- Carries air valves above the moving track on one side of a robot.
- Datum: x outward from the robot's middle, y rearward, z up from the ground.
- Deck: its top is at z 233, and its edge at x 130. It has three M5 threads for the shelf, at x 92, y 70, 234 and 398. Deck screws at x 124, y 84, 163, 242, 321 and 400 must stay reachable with a hex key.
- Track: its cleats reach z 282 and must pass with at least 20 mm to spare.
- Load: two valve blocks centred at x 180, y 110 and 326. Each is 50 wide and 160 long, about 1.1 kg with its valves, and is held by four M3 screws, 36 x 52 mm apart.
- Jolts of 3 g, mud, rain.
- Five a year.

The valves hang out over the track while the only support is the deck, so I bend a Z from one sheet. Its foot lies on the deck, a web rises 80 mm, and the top reaches outward to x 205. The underside of the top is at z 310, which gives the cleats 28 mm.

The load sits about 69 mm outside the web. At 3 g, 2.2 kg makes 4.4 N m there. Spread over 352 mm of 3 mm sheet, that is about 8 MPa. Thinner sheet would carry it too, but 3 mm gives six turns of thread to the M3 screws, so the blocks need no nuts above the track.

5052-H32 bends without cracking at the 4 mm inside radius. The blank is laser-cut, bent twice, then drilled and tapped.

The foot points inward and has three 5.5 mm holes. The deck's own screws lie under the top, so five 8.5 mm holes above them let the key through, and the deck's screws can be tightened with the shelf in place.

The model, in build123d:

```python
"""Far shelf. x and z are as in the brief, but y runs forward here: the brief's y 58 to 410 is -58 to -410."""

from build123d import *

HULL_X, FRAME_T = 120, 8  # inner face of a side frame
HULL_FRONT, HULL_REAR = -250, 438
HULL_TOP = 226
SKIN_T = 3
LID_T = 5
GASKET_GAP = 2
DECK = HULL_TOP + GASKET_GAP + LID_T
BULKHEAD_Y = (HULL_FRONT + FRAME_T / 2, HULL_REAR - FRAME_T / 2)
RIM_HOLES = [(s * (HULL_X + FRAME_T / 2), -232 + 79 * k) for s in (1, -1) for k in range(9)] + [(x, y) for y in BULKHEAD_Y for x in (-70, 70)]
BEND_R = 4
SHELF_X, SHELF_TOP, SHELF_OUT, SHELF_IN = 110, 313, 205, 84  # the cleats pass 28 below
SCREW_WAY = 8.5  # holes over the lid's screws
NEAR_SHELF, FAR_SHELF = (98, 332), (58, 410)
MANIFOLD_X = 180
MANIFOLDS = [(1, 178), (-1, 110), (-1, 326)]  # side and middle
MANIFOLD_HOLES = [(x, y) for x in (-18, 18) for y in (-26, 26)]
REGULATOR_HOLES = [(-18, -15), (18, 15)]
DUMP_Y = 296
DOWN = (Align.CENTER, Align.CENTER, Align.MAX)


def holes(plane, points, d, depth):
    """Holes that enter at the plane, against its normal."""
    with Locations(*[plane.location * Pos(*p) for p in points]):
        Cylinder(d / 2, depth, align=DOWN, mode=Mode.SUBTRACT)


def top(z):
    return Plane.XY.offset(z)


def shelf_holes(side):
    y0, y1 = NEAR_SHELF if side > 0 else FAR_SHELF
    return [(side * (SHELF_IN + 8), y) for y in (y0 + 12, (y0 + y1) / 2, y1 - 12)]


side = -1

y0, y1 = NEAR_SHELF if side > 0 else FAR_SHELF
x, low, high = SHELF_X, DECK + SKIN_T, SHELF_TOP - SKIN_T
with BuildPart() as sheet:
    with BuildSketch(Plane.XZ.offset(-max(side * y0, side * y1))) as section:
        Polygon((SHELF_IN, DECK), (x + SKIN_T, DECK), (x + SKIN_T, high), (SHELF_OUT, high), (SHELF_OUT, SHELF_TOP), (x, SHELF_TOP), (x, low), (SHELF_IN, low), align=None)
        for at, r in (((x + SKIN_T, DECK), BEND_R + SKIN_T), ((x, SHELF_TOP), BEND_R + SKIN_T), ((x, low), BEND_R), ((x + SKIN_T, high), BEND_R)):
            fillet(section.vertices().sort_by_distance((*at, 0))[0], r)
    extrude(amount=y1 - y0)
    holes(top(low), [(side * a, side * b) for a, b in shelf_holes(side)], 5.5, SKIN_T)
    holes(top(SHELF_TOP), [(MANIFOLD_X + a, side * y + b) for s, y in MANIFOLDS if s == side for a, b in MANIFOLD_HOLES], 3, SKIN_T)
    holes(top(SHELF_TOP), [(side * a, side * b) for a, b in RIM_HOLES if side * a > HULL_X and y0 < b < y1], SCREW_WAY, SKIN_T)
    if side > 0:
        holes(top(SHELF_TOP), [(MANIFOLD_X + a, DUMP_Y + b) for a, b in REGULATOR_HOLES], 4.5, SKIN_T)

result = sheet.part
```
